Cover for an air valve's pilot and coil, and base for its electrical plug. Datum: adapter plate's face, x outward; y from the spool's axis, plug toward −y.

- Adapter plate: M2 threads at y = 4.6, z = ±5.4, 6.6 mm deep.
- Pilot body: 7 mm long, 13.2 mm thick, y from −22.4 to 0.8, with a 3.8 mm wide nose to y = −24.25. M1.6 threads in its front at x = 2.1, z = ±5.1, 4.6 mm deep.
- Coil: axis y = −8.5, back at x = 35 with a collar to 36.3. Pilot exhaust leaves there, inside a 5.3 × 2 mm O-ring, and must reach open air.
- Plug socket: 12.6 mm square, 4 mm thick, at x = 15.8, flush with y = −29; wired from behind. A 16 mm square gasket covers it.
- Room: 18 mm thick, x to 45.5, y from −43 to 18.
- Indoors, −10 to 50 °C, 100 m/s² shocks; 200,000 a year.

The coil goes in from one end, so the housing is a cup drawn along x. PBT-GF30 is stiff at thin walls and keeps its size in damp air. The sides are 1.1 mm thick, and inside and outside taper together so that they stay even.

The cup's floor stands 1.55 mm behind the coil's back and squeezes the 2 mm O-ring by 22%. A 1.5 mm hole inside the ring lets the pilot's exhaust out without passing the coil.

The long screws bear on shoulders at x = 19, which leaves 6 mm of an M2 × 25 in the adapter plate. From the outer end they would have to be over 40 mm long. The small screws sit on a 1 mm wall and reach 4 mm into the pilot body. A 4 mm keyway takes its nose.

The socket rests on a 0.85 mm ledge round an 11 mm window for the leads. The plug's screw pulls it off that ledge, so the socket, also of PBT-GF30, is welded in ultrasonically. A flat ledge would give the ultrasound no edge to melt first, so each side has a pointed rib, 10 mm long, 0.5 mm high and 0.6 mm wide at its foot. The ribs stop short of the round corners, which the plug's gasket covers. The seat is 0.1 mm wider and deeper than the socket, which so slides freely and is pressed in until flush. Of the rib's 0.15 mm² section, 0.085 mm² fills the gap over the ledge; the rest runs out at the window and the corners. Two wings beside the plug reach y = −39.3.

The part in build123d (millimetres):

```python
"""Pilot housing."""

from math import radians, tan
from build123d import *

DRAFT = 0.5
BACK = 18
ADAPTER_FRONT = -19
COIL_Y = -8.5
PILOT_L = 7
SHEET = 1
BOBBIN_X = PILOT_L + SHEET
BOBBIN_L = 26
YOKE_END, VENT_GAP = BOBBIN_X + BOBBIN_L + SHEET, 1.55  # a seal in this gap leads the pilot's exhaust out of the housing
HOUSING_L, HOUSING_T, HOUSING_FRONT, HOUSING_BACK, HOUSING_WALL = 38.3, 15.6, -29, 10, 1.1
ROOM_FRONT, ROOM_BACK, KEY = -22.4, 1, 4
SHOULDER_X, SHOULDER_Y, RIB_T, WING_X, WING_Y = 19, 2.1, 9.2, 24.2, -39.3
HOUSING_SCREWS = [(4.6, 5.4), (4.6, -5.4)]
SMALL_SCREW_X, SMALL_SCREW_Y, SMALL_SCREW_Z = 2.1, -23.4, 5.1
PLUG_X, SOCKET_W, SOCKET_T = 15.8, 12.6, 4  # the socket under the plug
WELD_RIB, WELD_GAP = (10, 0.6, 0.5), 0.1  # length, foot and height of the ribs that melt under the socket; its play in the seat, and the melt's room
X = Vector(1, 0, 0)
Y = Vector(0, 1, 0)


def rod(start, way, d, length):
    return Solid.make_cylinder(d / 2, length, Plane(start, z_dir=way))


def pin(start, way, d, length, angle=DRAFT):
    """A rod that narrows along its way."""
    return Solid.make_cone(d / 2, d / 2 - length * tan(radians(angle)), length, Plane(start, z_dir=way))


def pocket(start, way, width, height, depth, radius=0.6, angle=DRAFT):
    """A drafted prism with round corners; width lies along x, or along y if x is its way."""
    with BuildPart() as part:
        with BuildSketch():
            RectangleRounded(width, height, radius)
        extrude(amount=depth)
        draft(part.faces().filter_by(Axis.Z, reverse=True), Plane.XY, angle)
    return Plane(start, x_dir=Y if way.X else X, z_dir=way) * part.part


def housing_room():
    with BuildPart() as room:
        add(pocket((0, (ROOM_FRONT + ROOM_BACK) / 2, 0), X, ROOM_BACK - ROOM_FRONT, HOUSING_T - 2 * HOUSING_WALL, YOKE_END + VENT_GAP))
        add(pocket((0, (HOUSING_BACK - 1.5) / 2, 0), X, HOUSING_BACK - 1.5, 4, YOKE_END + VENT_GAP))
        add(pocket((0, ROOM_FRONT, 0), X, KEY, KEY, PLUG_X))  # a keyway cores out the nose
    return room.part


def weld_rib():
    """A pointed rib along one side of the socket's ledge, z away from the ledge."""
    (length, foot, height), middle = WELD_RIB, SOCKET_W / 2 - 0.4
    with BuildPart() as part:
        with BuildSketch(Plane.XZ):
            Polygon((middle - foot / 2, 0), (middle + foot / 2, 0), (middle, height), align=None)
        extrude(amount=length / 2, both=True)
    return part.part


with BuildPart() as housing:
    add(pocket((0, (WING_Y - 1 + HOUSING_BACK) / 2, 0), X, HOUSING_BACK - WING_Y + 1, HOUSING_T, HOUSING_L, 0.8))
    with BuildSketch():
        Polygon((0, BACK), (0, HOUSING_FRONT + 2.2), (0.8, HOUSING_FRONT), (WING_X, HOUSING_FRONT), (WING_X + 0.4, WING_Y),
                (HOUSING_L - 1.7, WING_Y), (HOUSING_L, ADAPTER_FRONT), (HOUSING_L, BACK), align=None)
    extrude(amount=HOUSING_T, both=True, mode=Mode.INTERSECT)
    add(housing_room(), mode=Mode.SUBTRACT)
    for side, (y, z) in zip((1, -1), HOUSING_SCREWS):
        add(pocket((HOUSING_L, SHOULDER_Y + 6, side * (RIB_T / 2 + 3)), -X, 12, 6, HOUSING_L - SHOULDER_X), mode=Mode.SUBTRACT)
        add(pin((HOUSING_L, y, z), -X, 4.6, HOUSING_L - SHOULDER_X), mode=Mode.SUBTRACT)
        add(pin((0, y, z), X, 2.6, SHOULDER_X), mode=Mode.SUBTRACT)
        add(pocket((SMALL_SCREW_X - 2, HOUSING_FRONT, side * (SMALL_SCREW_Z + 2)), Y, 8.2, 8.4, SMALL_SCREW_Y - HOUSING_FRONT, 2.8, 1), mode=Mode.SUBTRACT)
        add(rod((SMALL_SCREW_X, SMALL_SCREW_Y, side * SMALL_SCREW_Z), Y, 1.9, 2), mode=Mode.SUBTRACT)
    add(pocket((WING_X + 11.8, WING_Y, 0), Y, 20, 8.4, ROOM_FRONT - 1.8 - WING_Y, 2, 1), mode=Mode.SUBTRACT)  # between the two wings
    add(pocket((PLUG_X, HOUSING_FRONT, 0), Y, SOCKET_W + WELD_GAP, SOCKET_W + WELD_GAP, SOCKET_T + WELD_GAP, 1), mode=Mode.SUBTRACT)  # the socket's seat
    add(pocket((PLUG_X, HOUSING_FRONT, 0), Y, SOCKET_W - 1.6, SOCKET_W - 1.6, 8, 1), mode=Mode.SUBTRACT)
    ledge = Plane((PLUG_X, HOUSING_FRONT + SOCKET_T + WELD_GAP, 0), x_dir=X, z_dir=-Y)
    add([ledge * Rot(0, 0, turn) * weld_rib() for turn in (0, 90, 180, 270)])  # the socket is welded to these
    add(pocket((3.6, HOUSING_FRONT, 0), Y, 3, 4.6, 0.4, 0.3), mode=Mode.SUBTRACT)  # label field
    add(rod((HOUSING_L, COIL_Y, 0), -X, 1.5, 2), mode=Mode.SUBTRACT)  # vent for the pilot's exhaust

result = housing.part
```
